All lines of a robot enter its base through this panel, which comes out with its connectors attached. It lies in a recess 117 wide, 102 high from the table and 4 mm deep, with M3 threads at y ±54, z 6.5 and 97 (from the base's middle and the table). Outside it carries a conduit box 48 wide, from z 5 to 75, with a 41 × 50 mm room centred at z 40 and M4 threads at y ±18, z 10 and 70. Inside, a bracket has M3 nuts at y ±33, z 13. It also holds an M16 signal socket, an M12 user socket, three M10 air unions with 12 mm nuts, an M18 battery holder with a 21 mm flange, and four M4 earth lugs 8 mm wide. Behind it the base is open up to z 92 and to y ±47, and for the first 5 mm to −50 between z 19 and 71. Indoor use; 400 a year.

Everything here is holes in a flat plate, so it is laser cut from 3 mm DC01. The outline leaves 0.4 mm round the recess. A 41 × 50 mm window continues the conduit box's room, so the harness meets no step.

The box takes the middle, and the fittings stand in a column on each side. At y −36 are the battery holder (z 32) and the signal socket (z 61). The holder's flange clears the box by 1.5 mm, and its nut, 24.2 mm over the corners, stays inside −50. At y 36 are the air unions, 16 mm apart for their 12 mm nuts, with the user socket above them at z 82. Each hole is 0.6 mm over its thread.

Four 4 mm holes for clinched earth studs lie in a row over the box, 11 mm apart, so the lugs' rings keep 3 mm between them. The screws of plate and bracket are countersunk. The powder coat is masked, so that earth contacts stay bare.

The part in build123d (millimetres):

```python
"""Rear panel. Its x and y are the base's y and z; z = 0 is its inner face."""

from types import SimpleNamespace as Sizes
from build123d import *

PANEL_PLAY = 0.6  # on the diameter of a laser-cut hole for a fitting
CLEAR = {3: 3.4, 4: 4.5, 5: 5.5, 6: 6.6, 8: 9}
SUNK_HEAD = {3: 6.72, 5: 11.2, 8: 17.92}
RECESS_W = 117
RECESS_H = 102
RECESS_R = 3
PLATE_T, PLATE_GAP = 3, 0.4
PLATE_SCREWS = [(y, z) for y in (-54, 54) for z in (6.5, 97)]
BOX_Z = 5
BOX_H = 70
BOX_ROOM_W = 41
BOX_ROOM_H = 50
BOX_ROOM_R = 6.5
BOX_MID = BOX_Z + BOX_H / 2
BOX_SCREWS = [(y, z) for y in (-18, 18) for z in (-30, 30)]
SIGNAL_AT = (-36, 61)
RECEPTACLE = Sizes(d=18, out=29, thread=16, inside=14, nut=19)
USER_AT, USER_INLET = (36, 82), Sizes(d=15, out=14, thread=12, inside=12, nut=15)
BASE_AIR = [(36, z) for z in (30, 46, 62)]
EARTH_STUDS = {"base": (-16.5, 84), "supply": (-5.5, 84), "head": (5.5, 84), "box": (16.5, 84)}  # one conductor on each
HOLDER_AT, HOLDER = (-36, 32), Sizes(thread=18, inside=57, flange=21, flange_t=2, nut=21, bore=15, cap=20, cap_h=6, cap_thread=16, cap_in=5, spring=2)
SHELF_SCREWS = [(-33, 13), (33, 13)]
AIR_D = 10
HANGING = (Align.CENTER, Align.CENTER, Align.MAX)


def on(plane, points):
    """Places on a face, for holes that go into it."""
    return Locations(*[plane * Pos(*p) for p in points])


def top(z):
    return Plane.XY.offset(z)


def bore(d, depth):
    Cylinder(d / 2, depth, align=HANGING, mode=Mode.SUBTRACT)


def countersunk(depth, d=3):
    """For an ISO 10642 screw."""
    bore(CLEAR[d], depth)
    Cone(CLEAR[d] / 2, SUNK_HEAD[d] / 2, (SUNK_HEAD[d] - CLEAR[d]) / 2, align=HANGING, mode=Mode.SUBTRACT)


def end_plate():
    """The panel's outline: the recess less the gap all round."""
    with BuildSketch() as plate:
        with Locations((0, RECESS_H / 2)):
            RectangleRounded(RECESS_W - 2 * PLATE_GAP, RECESS_H - 2 * PLATE_GAP, RECESS_R)
    return plate.sketch


PANEL_HOLES = [(RECEPTACLE.thread + PANEL_PLAY, [SIGNAL_AT]), (USER_INLET.thread + PANEL_PLAY, [USER_AT]), (AIR_D + PANEL_PLAY, BASE_AIR),
               (HOLDER.thread + PANEL_PLAY, [HOLDER_AT]), (CLEAR[4], [(y, BOX_MID + z) for y, z in BOX_SCREWS])]

with BuildPart() as panel:
    extrude(end_plate(), PLATE_T)
    with BuildSketch():  # the harness passes into the conduit box
        with Locations((0, BOX_MID)):
            RectangleRounded(BOX_ROOM_W, BOX_ROOM_H, BOX_ROOM_R)
        for d, places in PANEL_HOLES + [(4, EARTH_STUDS.values())]:
            with Locations(*places):
                Circle(d / 2)
    extrude(amount=PLATE_T, mode=Mode.SUBTRACT)
    with on(top(PLATE_T), PLATE_SCREWS + SHELF_SCREWS):
        countersunk(PLATE_T)

result = panel.part
```
